Please design one arm of a forceps that spreads a sprung dental clamp when its handles are squeezed. Origin on the pivot axis at mid-thickness, x rearward, y outward, z up; handles half open.

- Clamp: 1.8 to 2.2 mm hole, rim bearing at (−71.5, 8.8, 7.7), entered forward and 40° upward; pushes inward with 60 N.
- Pivot: 2.97 mm shank, its head below z = −3.
- Opposing arm: 10 mm ear on the pivot, z −1 to 3. Tips meet when each arm turns 6° one way, handle ends at 5.25° the other.
- Spring: 4.7 mm diameter, at x = 16.5, ending at y = 7.1.
- Locking loop: window 6.3 mm high, its end at y = 11.47; wedges by friction (0.15) at x = 29, and further back as the handles close.
- Hand: up to 300 N inward at x = 71.5.

Washed, then steamed at 134 °C. 6,000 a year.

The clamp load on a long, slender beak settles the material: stainless 420, forged, milled and hardened to about 45 HRC. The thin stretch is 1.7 mm thick and 4.2 mm high about 16 mm from the clamp, so it sees 60 × 16 / 1.4 = about 700 MPa, against a yield near 1,200.

The peg is 1.5 mm across, to enter the smallest hole. Its 0.35 mm notch has a floor of 0.8 mm radius, so the rim drops fully in.

The ear is 2 mm thick, with a ground 3.00 mm bore. Above it, a pocket of 5.2 mm radius clears the opposing ear by 0.2 mm.

The shank is 6 mm thick, to pass the loop. Its outer face slopes at 6°, under the 8.5° friction angle, so the loop stays where it wedges. A 4.9 mm flat-bottomed seat takes the spring.

The bow is oval, about 5.7 by 9 mm under the palm and thinner toward both ends. The hardened faces resist the loop's wear.

The part in FreeCAD (millimetres):

```python
"""Lower arm. Its ear lies underneath and turns on the screw's plain shank."""

import FreeCAD as App
import Part
from FreeCAD import Vector
from math import cos, radians, sin, tan

THICK = 6
OUTER_R, CORNER_R = 1, 2  # of the outer edges, and of the outline's corners
EDGE_R = 0.4  # of the other edges, which tumbling and polishing round
FRONT_X, FRONT_Y = -32, 9.3  # the flats have run out into the beak
KNEE_X, KNEE_Y, KNEE_R = 5.5, 9, 400
LOCK_SLOPE = 6  # of the rear shank: under the friction angle, so the loop stays where it is wedged
JAW_Y, JAW_SLOPE = 3, 3  # inner face ahead of the hinge
GAP_Y, GAP_SLOPE = 4.2, 5  # and behind it
CROOK_X, HEEL_X = 43, 43.2  # outer and inner corner between shank and bow
REAR_X, REAR_Y = 46, 15.5  # the flats have run out into the bow
EAR_R, POCKET_R, HORN_Y = 5, 5.2, 2.3
LAP_Z = -1  # the upper ear's lap face: that ear is the thicker, to take one diameter of thread
LAP_PLAY = 0.005  # the oil film between the ears, and again under the head, once the screw is drawn down
THREAD_D = 3
SINK_D = 3.4  # a countersink in each ear's outer face: one takes the peened tail, the other leads the screw in
CURVE_X, CURVE_R, CURVE_ANGLE = -51, 31, 40
BEAK = [  # x, y, width, height, fullness
    (-21, 6.7, 6.6, 7.8, 0.85),
    (-24, 6.8, 5.5, 6.4, 0.7),
    (-27, 6.9, 4.8, 5.8, 0.62),
    (-31, 7.1, 4.5, 5.4, 0.6),
    (-37, 7.35, 4, 5.1, 0.6),
    (-44, 7.6, 3.5, 4.7, 0.6)]
CURVE = [  # angle, y, width, height, fullness
    (0, 7.85, 2.9, 4.4, 0.62),
    (10, 8.1, 2.4, 4.2, 0.65),
    (20, 8.3, 2.2, 3.8, 0.65),
    (30, 8.5, 2, 3.1, 0.62),
    (CURVE_ANGLE, 8.5, 2, 2.3, 0.57)]
STEP, PAD = (-51, 8.5), (-67.2, 8.8)  # ends of the relief on the outer side
PEG_Y, PEG_D, PEG_L, PEG_END = 8.4, 1.5, 3, 0.6  # for clamp holes of 1.8 to 2.2
NOTCH_W, NOTCH_DEPTH = 1.4, 0.35
NOTCH_R, NOTCH_CORNER = 0.8, 0.3  # its floor is rounder than the smallest hole, so the rim drops right in
BOW_X, BOW_Y, CREST = 71.5, -3, -0.2
NECK_ANGLE = 136
NECK = [  # x, y, width, height, fullness, crest
    (41, 9.9, 8.4, 7.8, 0.9, 0),
    (42.4, 10.7, 6, 6, 0.68, -0.1),
    (43.9, 11.9, 4.6, 5.3, 0.57, CREST)]
BOW = [  # angle about BOW_X, BOW_Y; radius, width, height
    (148, 31, 4.1, 5.3),
    (140, 30.7, 4.3, 5.8),
    (128, 30.6, 4.9, 6.9),
    (110, 30.9, 5.4, 8.2),
    (90, 31.3, 5.7, 9),
    (68, 31.3, 5.5, 9.2),
    (50, 30.8, 4.8, 8.8),
    (37, 30.1, 3.9, 7.7),
    (31, 29.7, 3.1, 6.5),
    (26, 29.3, 2.2, 5),
    (25.2, 29.2, 1.8, 4.3),  # the blunt end
    (24.8, 29.2, 1, 3.1)]
SPRING_X = 16.5
SEAT_D, SEAT_Y = 4.9, 7.1  # a flat-bottomed seat in each shank


def outer_y(x):
    return KNEE_Y + (x - KNEE_X) * tan(radians(LOCK_SLOPE))


def inner_y(x):
    return GAP_Y + x * tan(radians(GAP_SLOPE)) if x > 0 else JAW_Y - x * tan(radians(JAW_SLOPE))


def upright(x, y, angle):
    """The upright plane through x, y whose width lies at that angle."""
    return App.Placement(Vector(x, y, 0), App.Rotation(angle, 0, 90))


def on_curve(angle, y):
    """The plane across the curved end of the beak."""
    a = radians(angle)
    return App.Placement(
        Vector(CURVE_X - CURVE_R * sin(a), y, CURVE_R * (1 - cos(a))),
        App.Rotation(Vector(0, 1, 0), angle) * App.Rotation(-90, 0, 90))


def on_bow(angle, radius):
    return BOW_X + radius * cos(radians(angle)), BOW_Y + radius * sin(radians(angle))


BOW_ROOT = upright(*NECK[0][:2], NECK_ANGLE)
PEG_ROOT = on_curve(CURVE_ANGLE, PEG_Y)


def oval(plane, width, height, fullness=0.55, crest=0):
    """A section. Fullness 0.55 is an ellipse, more is squarer; crest moves its highest point across."""
    top = crest * width
    u, v = width / 2, height / 2
    left, right = u + top, u - top
    # One smooth edge, which has to start at the highest point
    points = [
        (top, v), (top - fullness * left, v), (-u, fullness * v),
        (-u, -fullness * v), (top - fullness * left, -v),
        (top + fullness * right, -v), (u, -fullness * v),
        (u, fullness * v), (top + fullness * right, v), (top, v)]
    knots = [0, left, 2 * left, 2 * left + right, 2 * left + 2 * right]
    curve = Part.BSplineCurve()
    curve.buildFromPolesMultsKnots(
        [plane.multVec(Vector(x, y, 0)) for x, y in points], [4, 2, 2, 2, 4], knots, False, 3)
    return Part.Wire([curve.toShape()])


def rounded(points, corners):
    """The edges from point to point with some corners rounded, from {corner: radius}."""
    edges = []
    last = Vector(*points[0], 0)
    for before, corner, after in zip(points, points[1:], points[2:]):
        point = Vector(*corner, 0)
        if corner not in corners:
            edges.append(Part.LineSegment(last, point).toShape())
            last = point
            continue
        radius = corners[corner]
        back = (Vector(*before, 0) - point).normalize()
        ahead = (Vector(*after, 0) - point).normalize()
        half = back.getAngle(ahead) / 2
        start = point + back * (radius / tan(half))
        end = point + ahead * (radius / tan(half))
        middle = point + (back + ahead).normalize() * (radius / sin(half) - radius)
        edges.append(Part.LineSegment(last, start).toShape())
        edges.append(Part.Arc(start, middle, end).toShape())
        last = end
    edges.append(Part.LineSegment(last, Vector(*points[-1], 0)).toShape())
    return edges


def on_outer_side(edge):
    center = edge.CenterOfMass
    return center.y > outer_y(center.x) - 1


def flat_shank():
    """The side faces and the ear, drawn on past both run-outs."""
    front, rear, top = FRONT_X - 1, REAR_X + 2, REAR_Y + 1
    outline = rounded([
        (EAR_R, 0),
        (EAR_R, inner_y(EAR_R)),
        (HEEL_X, inner_y(HEEL_X)),
        (rear, inner_y(HEEL_X) + rear - HEEL_X),
        (rear, top),
        (CROOK_X, top),
        (CROOK_X, outer_y(CROOK_X)),
        (KNEE_X, KNEE_Y),
        (front, FRONT_Y),
        (front, inner_y(front)),
        (-EAR_R, inner_y(-EAR_R)),
        (-EAR_R, 0),
    ], {
        (-EAR_R, inner_y(-EAR_R)): CORNER_R, (EAR_R, inner_y(EAR_R)): CORNER_R,
        (HEEL_X, inner_y(HEEL_X)): CORNER_R,
        (CROOK_X, outer_y(CROOK_X)): CORNER_R, (KNEE_X, KNEE_Y): KNEE_R})
    outline.append(Part.Arc(Vector(-EAR_R, 0, 0), Vector(0, -EAR_R, 0), Vector(EAR_R, 0, 0)).toShape())
    shank = Part.Face(Part.Wire(outline)).extrude(Vector(0, 0, THICK))
    shank = shank.translated(Vector(0, 0, -THICK / 2))

    def sides(shape):
        # The ends of the outline stay sharp
        return [
            e for e in shape.Edges
            if abs(e.CenterOfMass.z) > THICK / 2 - 0.01
            and front + 0.01 < e.CenterOfMass.x < rear - 0.01
            and e.CenterOfMass.y < top - 0.01]

    shank = shank.makeFillet(EDGE_R, [e for e in sides(shank) if not on_outer_side(e)])
    return shank.makeFillet(OUTER_R, [e for e in sides(shank) if on_outer_side(e)])


def loft(sections):
    return Part.makeLoft(sections, True, False, False, 8)


def beak_and_bow():
    """As forged. Both swell toward the shank, so that its flats run out into them."""
    beak = [oval(upright(x, y, -90), *sizes) for x, y, *sizes in BEAK]
    curve = [oval(on_curve(angle, y), *sizes) for angle, y, *sizes in CURVE]
    neck = [oval(upright(x, y, NECK_ANGLE), *sizes) for x, y, *sizes in NECK]
    bow = [oval(upright(*on_bow(a, r), a), w, h, crest=CREST) for a, r, w, h in BOW]
    return [loft(beak + curve), loft(neck + bow[:1]), loft(bow[:-2]), loft(bow[-3:])]


def peg():
    """The clamp's rim drops into the notch on its outer side, between the head and the end of the pad."""
    # Radius and height about the notch's axis
    section = rounded(
        [(PEG_D, NOTCH_W), (NOTCH_R, NOTCH_W), (NOTCH_R, 0), (PEG_D, 0), (PEG_D, NOTCH_W)],
        {(NOTCH_R, 0): NOTCH_CORNER, (NOTCH_R, NOTCH_W): NOTCH_CORNER})
    notch = (
        Part.Face(Part.Wire(section))
        .revolve(Vector(0, 0, 0), Vector(0, 1, 0), 360)
        .rotated(Vector(0, 0, 0), Vector(1, 0, 0), 90)
        .translated(Vector(NOTCH_R + NOTCH_DEPTH - PEG_D / 2, 0, 0))
    )
    pin = Part.makeCylinder(PEG_D / 2, PEG_L)
    pin = pin.makeFillet(PEG_END, [e for e in pin.Edges if e.CenterOfMass.z > PEG_L - 0.01])
    pin = pin.cut(notch)
    pin.Placement = PEG_ROOT
    return pin


def arm_body():
    """What both arms have in common."""
    outside_flats = Part.makeBox(
        REAR_X - FRONT_X, 2 * REAR_Y, 2 * THICK, Vector(FRONT_X, -REAR_Y, -THICK)
    ).cut(flat_shank())

    # The blank between beak and bow, from which the flats are cut
    root_x = BEAK[0][0]
    blank = Part.makeBox(
        REAR_X - 1 - root_x, 2 * (REAR_Y - 1), 2 * (THICK - 1),
        Vector(root_x, 1 - REAR_Y, 1 - THICK))
    beyond = Part.makeBox(50, 50, 50, Vector(-25, -25, 0))
    beyond.Placement = BOW_ROOT
    blank = blank.cut(beyond)

    relief = rounded(
        [(STEP[0], REAR_Y), (PAD[0], REAR_Y), PAD, STEP, (STEP[0], REAR_Y)],
        {PAD: CORNER_R, STEP: CORNER_R})
    relief = Part.Face(Part.Wire(relief)).extrude(Vector(0, 0, 4 * THICK))
    relief = relief.translated(Vector(0, 0, -2 * THICK))
    # Spring seat
    seat = Part.makeCylinder(SEAT_D / 2, SEAT_Y, Vector(SPRING_X, 0, 0), Vector(0, 1, 0))

    return (
        blank
        .multiFuse(beak_and_bow())
        .cut(outside_flats)
        .cut(relief)
        .fuse(peg())
        .cut(seat)
    )


# Room for the other arm's ear, with blunt horns; the ears are lapped
lap_z = LAP_Z - LAP_PLAY
lap = Part.makeCylinder(POCKET_R, THICK, Vector(0, 0, lap_z)).fuse(
    Part.makeBox(4 * EAR_R, 2 * EAR_R, THICK, Vector(-2 * EAR_R, HORN_Y - 2 * EAR_R, lap_z))
).removeSplitter()

ear_face = Vector(0, 0, -THICK / 2)
arm = (
    arm_body()
    .cut(lap)
    .cut(Part.makeCylinder(THREAD_D / 2, THICK, ear_face))
    .cut(Part.makeCone(SINK_D / 2, 0, SINK_D / 2, ear_face))
)

result = arm
Part.show(result)
```
